A floor robot's brushes, fan and bin hang on one frame that lifts 6°; 50,000 a year. Places: (y, z) in mm from the robot's centre on the floor, y forward. It swings on 4 mm pins at (−78, 23), in bearings from x ±96. Two rollers, 154 long about x −8, turn at (2, 13) and (−32, 19.2), diameters 27.6 and 40, in 9.4 square bushes at the left and a gear case at x 73.5. Their motor, at (12.9, 49.1), turns bodily when the brushes drag and winds a cord that lifts the frame; the cord drum, on the motor's left end, has a bearing block at x 18. The bin (0.35 kg, x −80.2 to 43.8, lid at z 50) slides in from behind to y −56. Its latch pivots at (−122, 59). Right of it a fan housing hangs from z 48; above that the frame is the robot's outer skin, from radius 145 to 170 and up to z 78, and the fan's motor, 24.4 across, stands up into it at x 75.5, y −114. A guard closes the underside at z 8.2, on stubs at (−69, 9.4). The chassis, floor top z 17.8, is open over x ±93 up to y 29.

Rollers, bin and fan must keep their places to each other while they lift, so one ABS moulding with 2.2 mm walls holds them all.

The front is a hood over the rollers with a slope of 32.5°. Two ribs under it turn dirt from the rollers' ends toward the bin and clear the bristles by 1.2 mm. Behind the hood a roof at z 50.4 passes 0.4 mm over the bin. The bay's left wall flares by 2 to 3 mm and the roof's rear edge is chamfered, so the bin finds its way in.

The left wall is slotted from below for the bushes, which lets the rollers drop out once the guard is off. Two tongues at the front rest on the chassis floor and set the lowest position. A pedestal carries the motor's bearing block, and lugs on the roof carry the latch. The outer walls stand at x ±91.5, 1.5 mm clear of the opening, or 0.7 mm where the left one is thickened round the bushes.

The model, in build123d:

```python
"""Deck."""

import math
from functools import cache
from build123d import *

SHELL, WALL, THIN = 2.8, 2.4, 2.0  # walls of the body, of large and of small mouldings
DRAFT, SHUT = 0.6, 3.2  # degrees: of a moulding's faces, and of those on which its mould shuts
CORNER, ROOT = 1.2, 0.7  # inside radii: between walls, and at ribs or where room is short
GAP = 0.3  # play between mouldings that move
BOSS, PILOT, CLEAR = 6.5, 2.3, 3.2  # for ST2.9 tapping screws
BODY_R, TOP, SHOULDER = 170, 78, 13
FLOOR = 15
SPLIT = 48
BED = FLOOR + SHELL  # top of the chassis floor
BAND_R, BAND_ANGLE, SEAM_X = 144.5, 135.5, 44.3  # black rear band: bin to the left of the seam, fan to the right
ARM_PIVOT = (-50, 23)
BLOCK_W, BLOCK_SCREW = 7, 9
BLOCK_H = ARM_PIVOT[1] - BED
PINION, FIRST_WHEEL, FIRST_PINION = (0.5, 10, 0.3), (0.5, 46, -0.3), (0.6, 12, 0.3)
IDLER = (0.6, 40, -0.3)
FLAP_WHEEL = (0.6, 16, 0.3)
MESH_CLOSER = 0.06  # the roller motor stands so much nearer its gear, as the teeth push it off to the far side of its bearing
DECK_PIVOT = (-78, ARM_PIVOT[1])
DECK_X = 91.5
DECK_Z, DECK_WALL, ROOF = 8.2, 2.2, 50.4
ROOF_TOP = ROOF + DECK_WALL
HOOD_FRONT, HOOD_REAR, HOOD_KNEE, HOOD_SLOPE = 19.7, -55.7, 21.5, 32.5
FLAP = (2, 13)
BRISTLE = (-32, 19.2)
BRISTLE_D = 40
CASE_X, CASE_SCREWS = 73.5, [(25, 15), (-46, 47.2)]
DEFLECTORS, DEFLECTOR_Z = [((71.4, -10), (39.5, -52.6)), ((-89.7, -32), (-76, -52.6))], 30  # ribs that turn the dirt from the rollers' ends into the bin's mouth
GUARD_Z, GUARD_KNEE, GUARD_FRONT, GUARD_RAMP, GUARD_TAIL = 6, 14.5, 27.5, 30, 6  # its front rises at one angle, its rails at the other
GUARD_T = DECK_Z - GUARD_Z
STUB, STUB_D, STUB_L = (-69, 9.4), 3.2, 5  # the guard's rear hooks go over these
GUARD_HEEL = STUB[0] + STUB_D / 2 + 0.2
PEG_Y = 22.7
TONGUES, OPENING_Y = (-75, 55), 29
DRUM_X = 24.6
MOTOR_FLOAT = 0.1  # at each end of the roller motor
LATCH_X = -3.5
LATCH_PIVOT = (-122, 59)
LATCH_ARM = 16
HOOK_Y = -86
LATCH_SPRING_Y = -135
BIN_LEFT = -80.2
BIN_WING = -104
LEAD_IN = (8, 3)
FAN_LEFT = SEAM_X + 0.7
FAN_AT = (75.5, -114)
FAN_FRONT = -83.5
FAN_SCREWS = [(66, -80), (104, -96.5), (50, -134)]


def lean(height, angle=DRAFT):
    return height * math.tan(math.radians(angle))


def bearing(r, angle):
    """A point at an angle from straight ahead, toward the right."""
    return r * math.sin(math.radians(angle)), r * math.cos(math.radians(angle))


def step(point, length, angle):
    return point[0] + length * math.cos(math.radians(angle)), point[1] + length * math.sin(math.radians(angle))


def heading(a, b):
    return math.degrees(math.atan2(b[1] - a[1], b[0] - a[0]))


def apart(gear, mate):
    """Centre distance of two gears."""
    return gear[0] * ((gear[1] + mate[1]) / 2 + gear[2] + mate[2])


def upward(edges):
    face = Face(Wire(edges))
    return face if face.normal_at().Z > 0 else -face


def outline(*corners):
    """A polygon; a third number rounds that corner."""
    points, ends = [Vector(c[0], c[1]) for c in corners], []
    for k, corner in enumerate(corners):
        p, r = points[k], corner[2] if len(corner) > 2 else 0
        u, v = (points[k - 1] - p).normalized(), (points[(k + 1) % len(points)] - p).normalized()
        half = math.radians(u.get_angle(v)) / 2
        ends.append((p + u * (r / math.tan(half)), p + (u + v).normalized() * (r / math.sin(half) - r), p + v * (r / math.tan(half))) if r > 0 else (p, None, p))
    edges = []
    for (first, mid, last), following in zip(ends, ends[1:] + ends[:1]):
        if mid is not None:
            edges.append(Edge.make_three_point_arc(first, mid, last))
        if (following[0] - last).length > 1e-6:
            edges.append(Edge.make_line(last, following[0]))
    return upward(edges)


def rect(x0, x1, y0, y1, r=0):
    return outline((x0, y0, r), (x1, y0, r), (x1, y1, r), (x0, y1, r))


def patch(width, height, at=(0, 0), r=0):
    return rect(at[0] - width / 2, at[0] + width / 2, at[1] - height / 2, at[1] + height / 2, r)


def disc(d, at=(0, 0)):
    return Pos(*at) * upward([Edge.make_circle(d / 2)])


def belt(*circles):
    """The outline stretched round circles (x, y, r), which are listed anticlockwise."""
    pairs = list(zip(circles, circles[1:] + circles[:1]))
    normals = [heading(a, b) - math.degrees(math.acos((a[2] - b[2]) / math.dist(a[:2], b[:2]))) for a, b in pairs]
    edges = []
    for k, (a, b) in enumerate(pairs):
        first, sweep = normals[k - 1], (normals[k] - normals[k - 1]) % 360
        edges.append(Edge.make_three_point_arc(*(step(a, a[2], first + sweep * t) for t in (0, 0.5, 1))))
        edges.append(Edge.make_line(step(a, a[2], normals[k]), step(b, b[2], normals[k])))
    return upward(edges)


def strip(a, b, width):
    return belt((*a, width / 2), (*b, width / 2))


def grown(face, by):
    return upward(face.outer_wire().offset_2d(by, kind=Kind.INTERSECTION).edges()) if by else face


def one(shapes):
    """The single face that a union or cut of faces leaves."""
    face = shapes.faces()[0]
    return face if face.normal_at().Z > 0 else -face


def prism(face, z0, z1, draft=DRAFT):
    """A sketch drawn from z0 to z1, narrowing toward z1."""
    solid = Solid.extrude(Pos(0, 0, z0) * face, (0, 0, z1 - z0))
    if not draft:
        return solid
    sides = [f for f in solid.faces() if f.bounding_box().size.Z > abs(z1 - z0) / 2]
    return solid.draft(sides, Plane((0, 0, z0), z_dir=(0, 0, math.copysign(1, z1 - z0))), draft)


def block(x0, x1, y0, y1, z0, z1):
    return prism(rect(x0, x1, y0, y1), z0, z1, 0)


def across(face, x0, x1, draft=0):
    """A side view (y, z) drawn along x."""
    return Location(Plane.YZ) * prism(face, x0, x1, draft)


def turned(*profile, at=(0, 0)):
    """A half section (r, z) turned about an upright axis."""
    return Pos(*at) * Solid.revolve(Location(Plane.XZ) * outline(*profile), 360, Axis.Z)


def cone(d, z0, z1, at=(0, 0), draft=DRAFT):
    return turned((0, z0), (d / 2, z0), (d / 2 - lean(abs(z1 - z0), draft), z1), (0, z1), at=at)


def bore(d, z0, z1, at=(0, 0), lead=0.4):
    """A straight hole with a lead-in at z0."""
    return turned((0, z0), (d / 2 + lead, z0), (d / 2, z0 + math.copysign(lead, z1 - z0)), (d / 2, z1), (0, z1), at=at) if lead else cone(d, z0, z1, at, 0)


def pad(faces, z0, z1, draft=DRAFT, mode=Mode.ADD):
    add([prism(face, z0, z1, draft) for face in (faces if isinstance(faces, list) else [faces])], mode=mode)


def pocket(faces, z0, z1, draft=DRAFT):
    pad(faces, z0, z1, draft, Mode.SUBTRACT)


def bosses(points, d, z0, z1, draft=DRAFT):
    add([cone(d, z0, z1, at, draft) for at in points])


def cored(points, d, z0, z1, draft=DRAFT):
    add([cone(d, z0, z1, at, draft) for at in points], mode=Mode.SUBTRACT)


def holes(points, d, z0, z1, lead=0.4):
    add([bore(d, z0, z1, at, lead) for at in points], mode=Mode.SUBTRACT)


def cut(*solids):
    add(list(solids), mode=Mode.SUBTRACT)


def eased(solid, z, radius=CORNER):
    """A solid whose rim at z is rounded: as a pocket, it has no sharp corner at its floor."""
    return solid.fillet(radius, [edge for edge in solid.edges() if level(edge, z)])


def level(edge, z):
    return all(abs((edge @ t).Z - z) < 0.001 for t in (0, 0.4, 1))


def inside_corners(part, where=lambda edge: True):
    """The edges at which two faces meet in a sharp inside corner."""
    first, corners = {}, ShapeList()
    for face in part.faces():
        for edge in face.edges():
            if edge in first and where(edge):
                normal, other = (side.normal_at(edge @ 0.5) for side in (face, first[edge]))
                if normal.cross(other).dot(edge % 0.5) < -0.6:
                    corners.append(edge)
            first[edge] = face
    return corners


def round_inside(builder, radius=CORNER, where=lambda edge: True):
    """Rounds the inside corners that the last feature has made."""
    last = set(builder.edges(Select.LAST))
    fillet(inside_corners(builder.part, lambda edge: edge in last and where(edge)), radius)


def side_on(x, at=(0, 0), side=1, turn=0, way=1):
    """A place at (y, z), x out from the middle on the right or on the left, whose z axis points outward (way 1) or inward."""
    return Location(Plane.YZ.offset(side * x)) * Pos(*at) * Rot(0, 0, turn) * Rot(0 if side * way > 0 else 180, 0, 0)


DECK_BLOCK = 99.5
FRONT_IDLER = step(FLAP, apart(IDLER, FLAP_WHEEL), 75)
DECK_FIRST = step(FRONT_IDLER, apart(FIRST_PINION, IDLER), 30)
DECK_MOTOR = step(DECK_FIRST, apart(PINION, FIRST_WHEEL) - MESH_CLOSER, 120)
DRUM_BLOCK_X = DRUM_X - 3 - MOTOR_FLOAT - BLOCK_W / 2
FLARE_Y = BIN_WING + 3.3 + LEAD_IN[0]
GUARD_PEGS = [(x, PEG_Y) for x in TONGUES]
STUBS = [(BIN_LEFT - 3, -1), (SEAM_X + 0.3 + DECK_WALL, 1)]  # the outer faces of the bin bay's walls, and the way that they face


@cache
def upper_skin(inset=0):
    r = BODY_R - inset
    return turned((0, SPLIT), (r, SPLIT), (r - lean(TOP - inset - SPLIT, 1), TOP - inset, SHOULDER - inset), (0, TOP - inset))


def wing(r, gap=0):
    """A point on the line where the rear band ends, moved into the band by gap."""
    return step(bearing(r, BAND_ANGLE), gap, -BAND_ANGLE)


def band_plan(gap):
    """The rear band, smaller by gap all round and open to the outside."""
    (x0, y0), (x1, y1) = wing(100, gap), wing(260, gap)
    return one(outline((-x0, y0), (-x1, y1), (x1, y1), (x0, y0)) - disc(2 * (BAND_R + gap)))


def under_hood(wall):
    """All that lies below the sloping front of the hood."""
    knee = HOOD_FRONT - DECK_WALL, HOOD_KNEE + wall / math.cos(math.radians(HOOD_SLOPE))
    return across(outline(step(knee, 20, -HOOD_SLOPE), step(knee, 80, 180 - HOOD_SLOPE), (-200, 70), (-200, 0), (40, 0)), -120, 120)


def under_guard(above=0):
    """All that lies below the guard's underside, or below a face that far above it."""
    knee, heel = (GUARD_KNEE - lean(above, GUARD_RAMP / 2), GUARD_Z + above), (GUARD_HEEL, GUARD_Z + above)
    front, rear = step(knee, 40, GUARD_RAMP), step(heel, 70, 180 - GUARD_TAIL)
    return across(outline(rear, heel, knee, front, (front[0], 0), (rear[0], 0)), -200, 200)


def deck_chamfer():
    """The deck's front lies on the guard's ramp."""
    return under_guard(GUARD_T) & prism(rect(-180, 180, 0, GUARD_FRONT + 1.5), GUARD_Z, BED, SHUT)


def flare(y):
    """How far the bin bay's left wall has opened."""
    return (FLARE_Y - y) * LEAD_IN[1] / LEAD_IN[0]


def deck_room(wall=0):
    """Brush chamber and bin bay, open below and to the rear."""
    left, right, front, rear = DECK_WALL - DECK_X - wall, CASE_X - GAP - DECK_WALL + wall, HOOD_FRONT - DECK_WALL + wall, HOOD_REAR + DECK_WALL - wall
    bay_left, bay_right = BIN_LEFT - 0.8 - wall, SEAM_X + 0.3 + wall
    plan = outline((right, front), (left, front), (left, rear), (bay_left, rear), (bay_left, FLARE_Y - 0.4), (bay_left - flare(-120), -120), (bay_right, -120), (bay_right, rear), (right, rear))
    return prism(plan, DECK_Z, ROOF + wall) & under_hood(wall)


def deck_box(wall=0):
    """The room beside the bin, in front of the fan."""
    return prism(rect(SEAM_X + 0.3 + DECK_WALL - wall, DECK_X - DECK_WALL + wall, -120, HOOD_REAR + wall), DECK_Z, ROOF + wall)


def behind_deck():
    """Under the roof's overhang, where the bin and the fan housing hang."""
    left, middle, right = BIN_WING + 5, FAN_FRONT + 2.7, FAN_FRONT + 1.8
    return prism(outline((-200, left), (0, left), (0, middle), (80, middle), (80, right), (200, right), (200, -200), (-200, -200)), DECK_Z, ROOF, SHUT)


def fan_plan(gap=0):
    """Outline of the fan housing, before the round of the body cuts it."""
    return grown(outline((FAN_LEFT, FAN_FRONT), (FAN_LEFT, -190), wing(230, 0.5), wing(151, 0.5), (99, -93), (88, FAN_FRONT)), gap)


def fan_band(inset=0):
    return upper_skin(inset) & prism(one(band_plan(0.5 + inset) & rect(FAN_LEFT + inset, 200, -260, 0)), SPLIT, TOP + 1)


def fan_motor_room():
    return cone(26.3, SPLIT, TOP - WALL, FAN_AT, SHUT)


def deck_pin_bosses():
    return [side_on(0, DECK_PIVOT, s) * cone(8.4, x, DECK_BLOCK - BLOCK_W / 2 - GAP, draft=0) for s, x in ((1, DECK_X - 1.5), (-1, 1.8 - BIN_LEFT))]


def pedestal(gap=0, corner=0):
    return rect(DRUM_BLOCK_X - 5.6 - gap, DRUM_BLOCK_X + 5.6 + gap, DECK_MOTOR[0] - 14.6 - gap, HOOD_FRONT - 0.6 + gap, corner)


def bush_wedge():
    """Thickens the left wall round the slots for the rollers' bushes, so that the mould shuts on a slope there."""
    return prism(rect(-DECK_X - 0.8, 2 - DECK_X, BRISTLE[0] - 8, FLAP[0] + 8), DECK_Z, BRISTLE[1] + 9, SHUT)


def shaft_slots():
    return [prism(rect(CASE_X - 3, CASE_X - GAP, y - 4.8, y + 4.8), z + 4.8, DECK_Z, -SHUT) for y, z in (FLAP, BRISTLE)]


def deck_walls():
    plan = outline((CASE_X - GAP, HOOD_FRONT), (-DECK_X, HOOD_FRONT), (-DECK_X, HOOD_REAR), (BIN_LEFT - 3, HOOD_REAR), (BIN_LEFT - 3, FLARE_Y), (BIN_LEFT - 3 - flare(BIN_WING + 2), BIN_WING + 2),
                   (SEAM_X, BIN_WING + 2), (SEAM_X, FAN_FRONT - 1.4), (DECK_X, FAN_FRONT - 1.4), (DECK_X, HOOD_REAR + DECK_WALL), (CASE_X - GAP, HOOD_REAR + DECK_WALL))
    return prism(plan, DECK_Z, ROOF_TOP)


def stub_window():
    """The mould reaches down to the right stub through this."""
    wall = STUBS[1][0]
    return prism(patch(2 * STUB_L + 2, STUB_D + 2, (wall, STUB[0])), DECK_Z, ROOF_TOP, -SHUT) & prism(rect(wall - 0.6, 100, -100, 0), ROOF_TOP, DECK_Z)


def roof_chamfer():
    """Leads the bin in under the roof."""
    r = BAND_R - 0.75
    return turned((r - 4, ROOF), (r, ROOF), (r, ROOF + 1.2)) & block(BIN_LEFT - 4, SEAM_X + 0.5, -200, 0, 0, TOP)


def over_bin(edge):
    x, y, _ = edge.center()
    return BIN_LEFT - 2 < x < SEAM_X + 1 and y < HOOD_REAR


y, z = LATCH_PIVOT
seat = DECK_MOTOR[1] - BLOCK_H
with BuildPart() as deck:
    add(deck_walls() & under_hood(DECK_WALL))
    pad(pedestal(), HOOD_KNEE, seat)  # for the block that bears the cord drum
    cut(deck_room(), deck_box(), behind_deck())
    fillet(inside_corners(deck.part, lambda edge: edge.length > 20 and not over_bin(edge)), CORNER)
    fillet(inside_corners(deck.part, lambda edge: edge.length > 20 and over_bin(edge)), ROOT)
    cut(eased(prism(pedestal(-1.9, 1.1), HOOD_KNEE - 3, seat - DECK_WALL), seat - DECK_WALL, ROOT))
    holes([(DRUM_BLOCK_X, DECK_MOTOR[0] - BLOCK_SCREW)], CLEAR, seat, seat - DECK_WALL, 0)
    holes([(DRUM_BLOCK_X, DECK_MOTOR[0])], 2.6, seat, seat - DECK_WALL, 0)
    add([(prism(strip(*ends, 1.7), ROOF + 1, DEFLECTOR_Z) & under_hood(1)) - across(disc(BRISTLE_D + 2.4, BRISTLE), -100, 100) for ends in DEFLECTORS])
    round_inside(deck, ROOT, lambda edge: edge.center().X > 0)

    roof = rect(BIN_LEFT - 2.5, SEAM_X + 2, -200, FAN_FRONT + 2) & disc(2 * BAND_R - 1.5)
    fan_roof = fan_plan() & disc(2 * BAND_R + 3)
    pad([one(roof), one(fan_roof), disc(9, FAN_SCREWS[1]), rect(SEAM_X, 88, FAN_FRONT - 1, FAN_FRONT + 2)], ROOF, ROOF_TOP, 0)
    cut(roof_chamfer())
    pad([one(one(fan_roof) - fan_plan(-THIN))] + [disc(7, at) for at in FAN_SCREWS], SPLIT, ROOF, 0)  # rim that meets the fan housing
    add(fan_band() - fan_band(WALL))
    round_inside(deck, CORNER, lambda edge: edge.bounding_box().max.Z > ROOF_TOP + 1)
    add(cone(30.2, TOP - 1, SPLIT, FAN_AT) & fan_band(1))
    cut(fan_motor_room())
    holes(FAN_SCREWS, CLEAR, ROOF_TOP, SPLIT, 0)

    pad([patch(2.6, 9, (LATCH_X + s * (LATCH_ARM / 2 + 1.6), y)) for s in (1, -1)], ROOF_TOP, z + 4)  # lugs of the latch
    cut(side_on(LATCH_X, LATCH_PIVOT) * bore(2.97, 13, -13, lead=0))
    pocket(rect(LATCH_X - LATCH_ARM / 2 - 0.6, LATCH_X + LATCH_ARM / 2 + 0.6, HOOK_Y - 6.5, HOOK_Y + 1.6), ROOF_TOP, ROOF, 0)
    bosses([(LATCH_X, LATCH_SPRING_Y)], 3.6, ROOF_TOP, ROOF_TOP + 2, 0)

    add(deck_pin_bosses())
    cut(*[side_on(0, DECK_PIVOT, s) * bore(3.95, DECK_BLOCK - BLOCK_W / 2 - GAP, x) for s, x in ((1, DECK_X - 3), (-1, DECK_X - 5))])
    bosses(GUARD_PEGS, BOSS + 0.7, BED, DECK_Z)
    cut(deck_chamfer())
    (y0, z0), (y1, z1) = CASE_SCREWS
    pad(rect(CASE_X - 10, CASE_X, HOOD_FRONT - 1, y0 + 3.2), z0 - 3.2, z0 + 3.2)  # lugs for the gear case's screws
    pad(rect(CASE_X - 10, CASE_X, y1 - 3.2, y1 + 3.2), ROOF + 1, z1 - 3.2)
    cut(*[side_on(0, at) * bore(PILOT, CASE_X, CASE_X - 8.8) for at in CASE_SCREWS])

    add(bush_wedge())
    for y, z in (FLAP, BRISTLE):
        pocket(patch(5, 9.8, (0.6 - DECK_X, y)), DECK_Z, z + 4.8)
    cut(*shaft_slots())
    pad([rect(x - 5, x + 5, HOOD_FRONT - 1, OPENING_Y + 5) for x in TONGUES], BED, BED + WALL, 0)  # the deck rests on these
    cored(GUARD_PEGS, 3.2, DECK_Z, BED)
    cut(stub_window())
    stub = one(disc(STUB_D, STUB) & rect(-200, 0, STUB[1], TOP)) + rect(STUB[0] - STUB_D / 2, STUB[0] + STUB_D / 2, DECK_Z, STUB[1])
    add([across(one(stub), x - s, x + s * STUB_L) for x, s in STUBS])

result = deck.part
```
